Front plate of a dispensing head; camera and syringe hang on it. Datum: the vertical slide's centre on the plate's front face, x right, y up, mm.

- Slide behind: two upright ribs with M5 threads at (±47, ±17.5). Other heads will need the plate higher or lower.
- Camera bar, M4: (−32.5, 21), (−17.5, 21), (−25, −80).
- Syringe holder, M4: (29.5, −152), (29.5, −168). The holder ends at y −196, and the plate must stay above that.
- Cable tie mount, M4: (−30, 48).
- Nothing behind the plate may be needed to fit these units.
- Load: the units and up to 2 kg more, accelerated at about 8 m/s² sideways.
- Glue gets wiped off it. 500 pieces a year.

Units are changed from the front, so every fixing is a thread in the plate itself. At 8 mm thick, it gives an M4 screw two diameters of thread with no nut behind. It is milled from 6061 plate in two clampings and anodised, which wipes clean.

It measures 108 x 242 mm. The width covers the ribs' screws at ±47 mm, and the height reaches from above the cable tie to y −176.5, below the holder's last screw.

Ten counterbored M5 holes stand in two columns with 35 mm pitch. Four hold the plate; the others let it be set higher or lower in steps of 35 mm. The heads sink 5 mm and leave 3 mm of plate under them, so a bar can lie flat across.

Six more M4 threads are spare, for other heads. The corners have a 3 mm radius.

The model, in build123d:

```python
"""Tool plate."""

from build123d import *

CLEAR = {3: 3.4, 4: 4.5, 5: 5.5, 6: 6.6}
SINK = {3: 6.2, 4: 8, 5: 9.5, 6: 11}
RIB_HOLES = 94
PLATE_W, PLATE_TOP, PLATE_LOW, PLATE_T, PLATE_PITCH = 108, 65.5, -176.5, 8, 35
PLATE_SPARES = [(-17.5, 58.5), (0, -82), (29.5, -82), (0, -121), (29.5, -121), (0, -141)]
TIE_AT = (-30, 48)
CAMERA_X = -25
BAR_SLOTS = (21, -80)
BAR_SLOT_X = 7.5
SYRINGE_X = 29.5
HOLDER_SCREWS = (-152, -168)
UNDER = (Align.CENTER, Align.CENTER, Align.MAX)
CUT = Mode.SUBTRACT


def patch(x0, x1, y0, y1, r=0, mode=Mode.ADD):
    with Locations(((x0 + x1) / 2, (y0 + y1) / 2)):
        RectangleRounded(abs(x1 - x0), abs(y1 - y0), r, mode=mode) if r else Rectangle(abs(x1 - x0), abs(y1 - y0), mode=mode)


def disc(d, z0, z1, mode=Mode.ADD):
    with Locations((0, 0, (z0 + z1) / 2)):
        Cylinder(d / 2, abs(z1 - z0), mode=mode)


def drill(d, deep):
    Cylinder(d / 2, deep, align=UNDER, mode=CUT)


def counterbore(d, deep, sink, above=0):
    drill(CLEAR[d], deep)
    disc(SINK[d], -sink, above, CUT)


BAR_SCREWS = [(-BAR_SLOT_X, BAR_SLOTS[0]), (BAR_SLOT_X, BAR_SLOTS[0]), (0, BAR_SLOTS[1])]

with BuildPart() as plate:
    with BuildSketch():
        patch(-PLATE_W / 2, PLATE_W / 2, PLATE_LOW, PLATE_TOP, 3)
    extrude(amount=-PLATE_T)
    with Locations((0, -PLATE_PITCH / 2)), GridLocations(RIB_HOLES, PLATE_PITCH, 2, 5):
        counterbore(5, PLATE_T, 5)
    with Locations(TIE_AT, *PLATE_SPARES, *[(CAMERA_X + x, y) for x, y in BAR_SCREWS], *[(SYRINGE_X, y) for y in HOLDER_SCREWS]):
        drill(4, PLATE_T)

result = plate.part
```
